The rope drum of a robot's winch hangs on a motor shaft, and a small bridge over the drum supports its outer end. Posts hold that bridge above the boom's plate.

- The bridge's underside is 67 mm from the plate, parallel to it.
- There are two posts, 37 mm from the drum's axis and nearly opposite each other. The guard round the drum reaches to a radius of 22 mm, and its two feet to 32 mm, no nearer than 11 mm to a post's axis.
- An M5 screw comes through the 3 mm plate at one end and another through the 5 mm bridge at the other. Both are 12 mm long, in 5.5 mm holes.
- The rope pulls sideways with 450 N at most, no more than 45 mm from the plate. About two thirds of that reaches the bridge.
- The bridge is shifted until its bearing finds the drum, then tightened, so the ends must allow that.

Yearly need: two.

Each post takes half of about 300 N. The bridge is too thin to hold the tops square, and tips with them, so I count each post as fixed at the plate alone. Up to the middle of the bridge that makes 150 N × 69.5 mm = 10.4 N·m. A 12 mm round of 6061-T6 has a modulus of 170 mm³, so the stress is only 61 MPa.

The joints matter more than the rod. Inside its chamfer the end face is 11 mm across, round a 5.5 mm hole, and an M5 screw tightened to 7 kN, with about 7 N·m, keeps it closed up to about 7,000 × (11² + 5.5²) / (8 × 11) = 12.0 N·m. At 6 kN it would open at 10.3, so the screws must be of class 10.9 and tightened fully. A 10 mm post would give 10.8, with little to spare, so I keep 12.

The ends are faced square, since they set the bridge parallel to the plate, and have a 0.5 mm chamfer. Both are tapped M5, 12 mm deep, more than either screw enters. There is no spigot, so the bridge can be shifted before it is tightened. Made from round bar on the lathe and anodised.

CAD program (CadQuery, mm):

```python
"""Bridge post. ."""

import cadquery as cq

PLATE = 3
TAP_RUN = 2  # a blind hole is drilled so much deeper than its thread
CLUTCH_END = 70
POST_D = 12
POST_THREAD = 12
ZP = (0, 0, 1)
ZN = (0, 0, -1)


def bore(start, direction, d, depth, core):
    """A round hole from a point; it is blind, and the tap drill runs on to its point."""
    profile = [
        (0, 0),
        (d / 2, 0),
        (d / 2, depth),
        (core / 2, depth),
        (core / 2, depth + TAP_RUN),
        (0, depth + TAP_RUN + 0.3 * core),
    ]
    hole = cq.Workplane("XZ").polyline(profile).close().revolve(360, (0, 0, 0), (0, 1, 0))
    return hole.val().moved(cq.Location(cq.Plane(start, (1, 0, 0), direction)))


BRIDGE_POST_L = CLUTCH_END - PLATE
length = BRIDGE_POST_L

result = (
    cq.Workplane("XY")
    .circle(POST_D / 2)
    .extrude(length)
    .faces("<Z or >Z")
    .edges()
    .chamfer(0.5)
    .cut(bore((0, 0, 0), ZP, 5, POST_THREAD, 4.2))
    .cut(bore((0, 0, length), ZN, 5, POST_THREAD, 4.2))
)
```
